The main electronics of a mobile robot lie on a metal deck. They need a cover against falling objects that also carries a router and a drip gutter.

Datum: the deck's top face, midway between two M6 screws at y ±130 mm.
- The board under it reaches y ±110 mm, 50 mm ahead of the screws' line and 84 mm behind it. Two rows of plugs, 59 and 76 mm behind the line, send some of their leads up past the cover's height. Ahead of them, its parts, plugs and leads are up to 38 mm high. That height is at the front plugs, 44 mm ahead; under the router's screws and the gutter's posts the leads reach 27 mm.
- Leads pass 54 mm ahead of the screws' line and 46.5 mm behind it.
- The deck ends at y ±143 mm.
- Router: 160 g, two M4 screws at y ±58 mm, 6 mm ahead of the line.
- Gutter: two M4 posts, 35 mm long with 8 mm studs, at y ±90 mm on the line. Their tops must be 78 mm above the deck.

The motor drivers below give off heat, and the air has to get out. The robot jolts over floor joints. We need 10,000 a year, removable with the two deck screws.

The posts settle the height: 78 − 35 = 43 mm above the deck. A strip bent like a hat spans the board at that height and stands on the two deck screws.

It is 2 mm galvanised steel, pierced and bent in a progressive die. The legs are 226 mm apart inside, 3 mm clear of the board on each side. The feet end 2 mm short of the deck's edge. The strip is 92 mm wide and fits between the leads. The nearest one passes behind a leg, well below the top, and a leg of the full width would leave it only 0.5 mm. That is too little: the foot holes let the strip shift 0.75 mm, and a bare edge could then chafe the lead as the robot jolts. So the strip's two rear corners are cut away before it is bent, and the legs and feet end 36 mm behind the screws' line. That leaves 46.5 − 36 = 10.5 mm beside the lead, and 9.75 mm after the shift. The cuts start 3 mm inside the upper bends, to keep those clean.

The strip doesn't cover the whole board: 38 mm stay open behind it and 4 mm ahead, and 2 × 10 mm at each cut corner. The plugs behind, up to 40 mm above the deck, stop a tool but not a dropped screw, and jolts can carry that in under the strip. The board's designer is therefore asked for 0.1 mm of insulating lacquer on its whole top, and on both faces of the processor board that stands on it, save the contacts in their sockets. A loose screw then lies on lacquer, not on bare joints.

Router and posts need M4 threads, and 2 mm sheet holds fewer than three turns. Four 5.4 mm holes take clinch nuts, so nothing has to be held from below. The posts' studs end 43 − 8 = 35 mm above the deck, 8 mm over the leads there.

Twelve slots of 32 × 5 mm let warm air out near both ends of the top. The foot holes are 7.5 mm for M6, to take up the bends' tolerance.

The model, in build123d:

```python
"""Board shield, with z = 0 on the deck. It spans along its x, which is the brief's y; ahead is -y. The router and the gutter stand on it."""

from build123d import *

GUTTER_Y = 90
DECK_HALF_W = 143
DECK_Z = 171
DECK_T = 5
DECK_POSTS = [(x, y) for x in (254, 330) for y in (130, -130)]
SHIELD_X, SHIELD_L, SHIELD_T, SHIELD_HALF_W, SHIELD_Z, ROUTER_X, ROUTER_PITCH = 330, 92, 2, 115, 219, 336, 116
SLACK_HOLE_D = 7.5
CORNER_CUT = (108, 36)  # from here outward and back the strip is cut away, so that legs and feet clear a lead


def folded(line, thickness, width):
    """A strip bent along a middle line in x and z; the inside radius is one thickness."""
    with BuildPart() as strip:
        with BuildSketch(Plane.XZ):
            with BuildLine():
                FilletPolyline(*line, radius=1.5 * thickness)
            trace(line_width=thickness)
        extrude(amount=width / 2, both=True)
    return strip.part


GUTTER_SCREWS = [(SHIELD_X, GUTTER_Y), (SHIELD_X, -GUTTER_Y)]


def hat_line(inside, height, foot, thickness):
    """Middle line of a strip bent over something 2 x inside wide and height high, with a foot on each side."""
    half = [(inside + thickness + foot, thickness / 2), (inside + thickness / 2, thickness / 2), (inside + thickness / 2, height + thickness / 2)]
    return [(-x, z) for x, z in half] + half[::-1]


SHIELD_LINE = hat_line(SHIELD_HALF_W - SHIELD_T, SHIELD_Z - SHIELD_T - DECK_Z - DECK_T, DECK_HALF_W - SHIELD_HALF_W - 2, SHIELD_T)
SHIELD_VENTS = [(x, y) for x in (-96, -84, -72, 72, 84, 96) for y in (-22, 22)]
CLINCH_NUTS = [(ROUTER_X, ROUTER_PITCH / 2), (ROUTER_X, -ROUTER_PITCH / 2), *GUTTER_SCREWS]
VENT, CLINCH_D, CLINCH_HOLES = (32, 5), 5.4, [(y, SHIELD_X - x) for x, y in CLINCH_NUTS]

with BuildPart() as shield:
    add(folded(SHIELD_LINE, SHIELD_T, SHIELD_L))
    with Locations((DECK_POSTS[0][1], 0), (-DECK_POSTS[0][1], 0)):
        Cylinder(SLACK_HOLE_D / 2, 10, mode=Mode.SUBTRACT)
    with BuildSketch():
        with Locations(*CLINCH_HOLES):
            Circle(CLINCH_D / 2)
        with Locations(*SHIELD_VENTS):
            SlotOverall(*VENT, rotation=90)
        with Locations(*[(side * (CORNER_CUT[0] + 30), CORNER_CUT[1] + 30) for side in (1, -1)]):
            RectangleRounded(60, 60, SHIELD_T)  # reaches past the strip's edges
    extrude(amount=SHIELD_Z, mode=Mode.SUBTRACT)

result = shield.part
```
